Part: the fixed housing above a mower's height-adjustable cutter motor. It holds the thread in which the motor's cup climbs, and keeps water from the electronics around it. Datum: spindle axis, and the chassis floor as z 0.

- Floor: six screw positions on R63, the first at 30°, for thread-forming screws 3.5 × 13; seal ring 108 × 2.
- Cup: R44, thread lugs to R46.1; its top must stop at z 43.
- Six thread segments: 52° wide, centred at 30° and every 60°, R44.3 to 48.2, top at z 42.4. They must not turn.
- Two ball plungers, M5 × 11 with sealing patch, at 0° and 180°, z 9.65; heads seat at R55.2.
- Motor leads: coil room up to z 65 and a grommet on the axis, for a 20 mm hole in a 3 mm wall.
- Room: R70 at the floor; R60 above z 43, up to z 87.

Landing on the cutter guard pushes up with 320 N. Damp inside. 20,000 a year.

This is a deep cap that must stay round and hold fine threads for the plungers, so I mould it in PA6-GF30.

A 4 mm flange of R69 takes the six screws, each holding 320 / 6 = 53 N in a landing. The seal ring lies inside the screws in a groove 1.5 mm deep, which squeezes it by a quarter. Twelve ribs tie the flange to the wall.

At z 43 the wall steps inward. The step stops the cup at the top of its travel and caps the segments. Six keys about 6 mm wide stand between the segments and stop them turning. Two keys end higher, above the plungers.

The plungers need a repeatable depth, so flat bosses stop their heads at R55.2. Their holes lie across the draw: slides core them, and they are then drilled and tapped. Above the step a narrower crown gives the leads their room. Low rings and ribs stiffen its 3 mm roof around the grommet hole.

CAD program (CadQuery, mm):

```python
"""Drum. The z axis is the spindle's; the chassis floor, z 0 in the brief, lies at z = 100 here."""

from math import radians, tan
import cadquery as cq

TUB_FLOOR = 4
FLOOR_Z = 96
FLOOR_TOP = FLOOR_Z + TUB_FLOOR
HEIGHT_TRAVEL = 15
THREAD_LEAD = 60
STARTS = 6
CUP_R = 44
CUP_TOP = 128
CUP_PLAY = 0.4
LUG_ROOT = 4.6
LUG_ANGLE = 30
FLANK_ANGLE = 20
LUG_Z = FLOOR_TOP + HEIGHT_TRAVEL + THREAD_LEAD * LUG_ANGLE / 720 + LUG_ROOT / 2 - CUP_PLAY * tan(radians(FLANK_ANGLE))
INSERT_R = 48.2
DRUM_STEP = CUP_TOP + HEIGHT_TRAVEL
DRUM_TOP, DRUM_FLANGE_R, DRUM_FLANGE_T, DRUM_SCREW_R, DRUM_RING = 168, 69, 4, 63, 108
PLUNGER_Z = LUG_Z - THREAD_LEAD / STARTS  # midway between the paths of two lugs
PLUNGER_D = 5
PLUNGER_L = 11
PLUNGER_SEAT = CUP_R + 0.2 + PLUNGER_L
GROMMET_HOLE = 20


def revolved(profile):
    """(r, z) points turned about z."""
    return cq.Workplane("XZ").polyline(profile).close().revolve(360, (0, 0, 0), (0, 1, 0))


def level(z):
    return cq.Workplane("XY", origin=(0, 0, z))


DRUM_ROOM = [(0, FLOOR_TOP), (INSERT_R + 0.7, FLOOR_TOP), (INSERT_R + 0.15, FLOOR_TOP + 0.6), (INSERT_R - 0.22, DRUM_STEP), (CUP_R - 2.5, DRUM_STEP), (CUP_R - 3, DRUM_TOP - 3), (0, DRUM_TOP - 3)]

flange, r = FLOOR_TOP + DRUM_FLANGE_T, INSERT_R + 3
drum = revolved([(0, FLOOR_TOP), (DRUM_FLANGE_R, FLOOR_TOP), (DRUM_FLANGE_R - 0.07, flange), (r + 0.2, flange), (r - 0.3, DRUM_STEP + 3), (CUP_R + 0.4, DRUM_STEP + 3), (CUP_R, DRUM_TOP), (0, DRUM_TOP)])

# ribs between the flange and the wall
reach = revolved([(r - 1.5, flange - 1), (DRUM_FLANGE_R - 2, flange - 1), (DRUM_FLANGE_R - 2, flange + 1), (r + 1, DRUM_STEP + 1), (r - 1.5, DRUM_STEP + 1)])
ribs = (
    level(flange - 1)
    .polarArray((DRUM_FLANGE_R + CUP_R) / 2, 15, 360, 12)
    .rect(DRUM_FLANGE_R - CUP_R, 2.4)
    .extrude(DRUM_STEP + 2 - (flange - 1), taper=0.6)
    .intersect(reach)
)
drum = drum.union(ribs)

# rings and ribs on the top
for ring in (14, 28, CUP_R - 1.5):
    drum = drum.union(revolved([(ring - 1, DRUM_TOP), (ring + 1, DRUM_TOP), (ring + 0.9, DRUM_TOP + 4), (ring - 0.9, DRUM_TOP + 4)]))
top_rib = (CUP_R - 1.5) * 2 / 3
drum = drum.union(level(DRUM_TOP).polarArray(top_rib, 15, 360, 12).rect(top_rib, 2).extrude(3.5, taper=0.6))

# the plungers' heads stop on these bosses
seat = (
    level(flange - 1)
    .center(PLUNGER_SEAT, 0)
    .rect(14, 2 * PLUNGER_D + 0.2)
    .extrude(PLUNGER_Z + PLUNGER_D - flange + 1, taper=0.6)
    .edges(">Z and |X")
    .fillet(3)
    .intersect(level(FLOOR_TOP).box(PLUNGER_SEAT, 2 * r, DRUM_STEP - FLOOR_TOP, centered=(False, True, False)))
)
drum = drum.union(seat).union(seat.mirror("YZ"))

drum = drum.cut(revolved(DRUM_ROOM))

# keys between the inserts, drawn downward from the step
key_plane = cq.Plane(origin=(0, 0, DRUM_STEP + 1), xDir=(1, 0, 0), normal=(0, 0, -1))
ends = [FLOOR_TOP if k % (STARTS // 2) else PLUNGER_Z + PLUNGER_D for k in range(STARTS)]  # two of the keys between the inserts end above a plunger
for k, end in enumerate(ends):
    key = (
        cq.Workplane(key_plane)
        .polyline([(CUP_R + 2.6, -2.9), (r - 1.5, -3.1), (r - 1.5, 3.1), (CUP_R + 2.6, 2.9)])
        .close()
        .extrude(DRUM_STEP + 1 - end, taper=0.5)
    )
    drum = drum.union(key.rotate((0, 0, 0), (0, 0, 1), 360 * k / STARTS))

drum = drum.cut(revolved([(DRUM_RING / 2, FLOOR_TOP), (DRUM_RING / 2 + 2.7, FLOOR_TOP), (DRUM_RING / 2 + 2.7, FLOOR_TOP + 1.5), (DRUM_RING / 2, FLOOR_TOP + 1.5)]))

# screw holes and the grommet's hole
drum = drum.cut(level(FLOOR_TOP).polarArray(DRUM_SCREW_R, 30, 360, 6).circle(3.8 / 2).extrude(DRUM_FLANGE_T))
drum = drum.cut(level(DRUM_TOP - 3).circle(GROMMET_HOLE / 2).extrude(3))

plunger_bore = cq.Workplane("YZ", origin=(PLUNGER_SEAT + 1, 0, PLUNGER_Z)).circle(PLUNGER_D / 2).extrude(-(PLUNGER_L + 2))
drum = drum.cut(plunger_bore).cut(plunger_bore.mirror("YZ"))

# the slots that core out the plungers' bosses from below
plunger_coring = (
    cq.Workplane("XY", origin=(PLUNGER_SEAT - 3.6, 0, FLOOR_TOP))
    .placeSketch(cq.Sketch().rect(2.2, PLUNGER_D + 1).vertices().fillet(0.5))
    .extrude(PLUNGER_Z - PLUNGER_D / 2 - 1.7 - FLOOR_TOP, taper=1)
)
drum = drum.cut(plunger_coring).cut(plunger_coring.mirror("YZ"))

result = drum
```
